A gas heater runs alongside an electric motor, held at one end only by a sliding joint. Something has to fix its other end to the motor. We need 120 a year.

Datum: the motor's axis and its flat rear face; x points to the heater.
- The heater is a plain cylinder of 28 diameter, parallel to the motor at x = 166. It extends 23 behind the rear face, weighs 0.4 kg and reaches 80 °C.
- Gas pressure in the sliding joint pushes the heater backwards along its axis, out of the joint, with 37 N. It must not creep, or the joint comes apart.
- The motor's face has M5 threads at (48, −1) and (62, 8). The motor's radius is 72. Just behind the face, a cam on its shaft turns within 38 of the axis.
- The heater's position along its axis is set at assembly, and it must come out for replacement.
- Vibration from a rotor at 2,000 rpm; damp air.

Since the heater is set lengthwise at assembly and later replaced, the stay grips it in a split eye. The bore is 28.2, with a 2 mm slit. One M4 screw crosses the slit, clear in the near lug and threaded in the far one.

That screw sets the thickness. In 8 mm plate, its 4.5 mm hole leaves 1.75 mm on each side. The same 8 mm keeps the arm stiff. The gas lifts it off the motor's face, so it bends from the outer screw: 37 N on those 104 mm moves the eye by about 0.07 mm. At the outer fixing hole the stress is about 17 MPa.

The material is 304, for heat and damp. The outline is laser cut and the cross hole drilled. The arm narrows from 28 at the root to 24 at the eye, whose rim is 4.9 wide. Holes of 6 for the M5 screws let the eye line up with the heater before they are tightened.

The model, in FreeCAD:

```python
"""Heater stay. A screw across the slit draws its eye shut on the heater."""

import FreeCAD as App
import Part
from FreeCAD import Vector

CLEAR = {3: 3.4, 4: 4.5, 5: 5.5, 6: 6.6, 8: 9}
WIDE_HOLE = 6
BOWL_R, BOWL_WALL = 150, 3
BOWL_OUT = BOWL_R + BOWL_WALL
GALLERY_UP = 13
HEATER_D = 28
STAY_T, STAY_ROOT, STAY_NECK, STAY_RIM, STAY_SCREWS = 8, [(40, 18), (40, -10)], 24, 5, [(48, -1), (62, 8)]
STAY_REACH, STAY_PLAY, STAY_SLIT, STAY_LUG_W, STAY_LUG_L, PINCH_Y = BOWL_OUT + GALLERY_UP, 0.2, 2, 16, 29, -23.5
UP = Vector(0, 0, 1)
DOWN = Vector(0, 0, -1)
LEFT = Vector(-1, 0, 0)


def level(points, z=0):
    return [Vector(u, v, z) for u, v in points]


def drill(shape, points, way, d, depth):
    return shape.cut([Part.makeCylinder(d / 2, depth, p, way) for p in points])


def eye_disc(r):
    """A disc about the heater, its seam turned towards the slit."""
    centre = Vector(STAY_REACH, 0, -STAY_T)
    return Part.makeCylinder(r, STAY_T, centre, UP).rotated(centre, UP, -90)


def eye_bar(width):
    """A bar from the heater's axis out to the end of the lug."""
    return Part.makeBox(width, STAY_LUG_L, STAY_T, Vector(STAY_REACH - width / 2, -STAY_LUG_L, -STAY_T))


PINCH_AT = Vector(STAY_REACH + STAY_LUG_W / 2, PINCH_Y, -STAY_T / 2)

outline = level(STAY_ROOT + [(STAY_REACH, -STAY_NECK / 2), (STAY_REACH, STAY_NECK / 2)], -STAY_T)
arm = Part.Face(Part.makePolygon(outline + outline[:1])).extrude(UP * STAY_T)

piece = arm.multiFuse([eye_disc(HEATER_D / 2 + STAY_RIM), eye_bar(STAY_LUG_W)]).removeSplitter()
piece = piece.cut(eye_disc((HEATER_D + STAY_PLAY) / 2).fuse(eye_bar(STAY_SLIT)))
piece = drill(piece, level(STAY_SCREWS), DOWN, WIDE_HOLE, STAY_T)
piece = drill(piece, [PINCH_AT], LEFT, CLEAR[4], STAY_LUG_W / 2)
piece = drill(piece, [PINCH_AT], LEFT, 4, STAY_LUG_W)

result = piece
Part.show(result)
```
